Ten outdoor robots a year each need a cover for the front of the body that also carries the forward-facing equipment. It closes a frame 284 mm wide, between side panels that stand proud of it, and reaches 455 mm up from the underside of the floor. The frame's upright slots lie 132 mm either side of the centreline. Heights from the lower edge are: two lamps with M12 stems at 64 mm, 104 mm to each side; a 230 g stereo camera on two M3 screws 36 mm apart at 175 mm; and a radio receiver inside, on two M3 screws 92 mm apart at 252 mm. The camera's USB plug must pass through behind it, 60 mm to the right seen from outside, in a grommet for a 19 mm hole. Rain and spray strike it, and it should help keep the frame square.

Since the panel has to brace the frame as well as cover it, I use a flat 3.04 mm sheet of 5052 and screw it firmly to both uprights. Eight 5.5 mm holes, at 37, 129, 187 and 410 mm on each side, do that. A thin folded cover would keep water out but brace less.

The sheet is 283.4 mm wide, so it drops between the side panels with 0.3 mm at each edge. Everything is cut by laser in one go, and a black powder coat follows.

I keep the openings small because each one has to be sealed: 12.3 mm for the lamp stems, 3.4 mm for the M3 screws, and a single 19 mm hole that lets the USB plug through complete. The equipment is light, so it needs no added stiffening.

CAD program (FreeCAD, mm):

```python
"""Front panel, seen from outside: x to the right, y up from the ground. The lower edge lies at y = 140, the inner face on z = 0."""

import FreeCAD as App
import Part
from FreeCAD import Vector

SHEET = 3.04
PLATE = 4.76
CLEAR = {3: 3.4, 4: 4.5, 5: 5.5, 6: 6.6, 8: 9}  # clearance holes
BAR = 20
FRAME_W = 284
FRAME_H = 450
FLOOR_Z = 140
FRAME_Z = FLOOR_Z + PLATE
FRAME_TOP = FRAME_Z + FRAME_H
POST_Y = (FRAME_W - BAR) / 2
TIE_Z = 327
END_SCREWS = [(s * POST_Y, z) for s in (-1, 1) for z in (177, 269, TIE_Z, 550)]
LAMP_Y = 104
LAMP_Z = 204
STEREO_Z = 315
STEREO_SPAN = 36
STEREO_LEAD = (60, 0)
GROMMET_D = 19
RADIO_Z, RADIO_SPAN = 392, 92


def holes(d, places):
    """Cutters for round holes through the sheet."""
    return [Part.makeCylinder(d / 2, SHEET + 2, Vector(x, y, -1)) for x, y in places]


def end_blank():
    width = FRAME_W - 0.6
    blank = Part.makeBox(width, FRAME_TOP - FLOOR_Z, SHEET, Vector(-width / 2, FLOOR_Z, 0))
    corners = [e for e in blank.Edges if abs(e.CenterOfMass.z - SHEET / 2) < 1e-4]
    blank = blank.makeFillet(1, corners)
    return blank.cut(holes(CLEAR[5], END_SCREWS))


cutters = holes(12.3, [(s * LAMP_Y, LAMP_Z) for s in (-1, 1)])
cutters += holes(CLEAR[3], [(s * span / 2, z) for s in (-1, 1) for span, z in ((STEREO_SPAN, STEREO_Z), (RADIO_SPAN, RADIO_Z))])
cutters += holes(GROMMET_D, [(STEREO_LEAD[0], STEREO_Z + STEREO_LEAD[1])])
panel = end_blank().cut(cutters)

result = panel
Part.show(result)
```
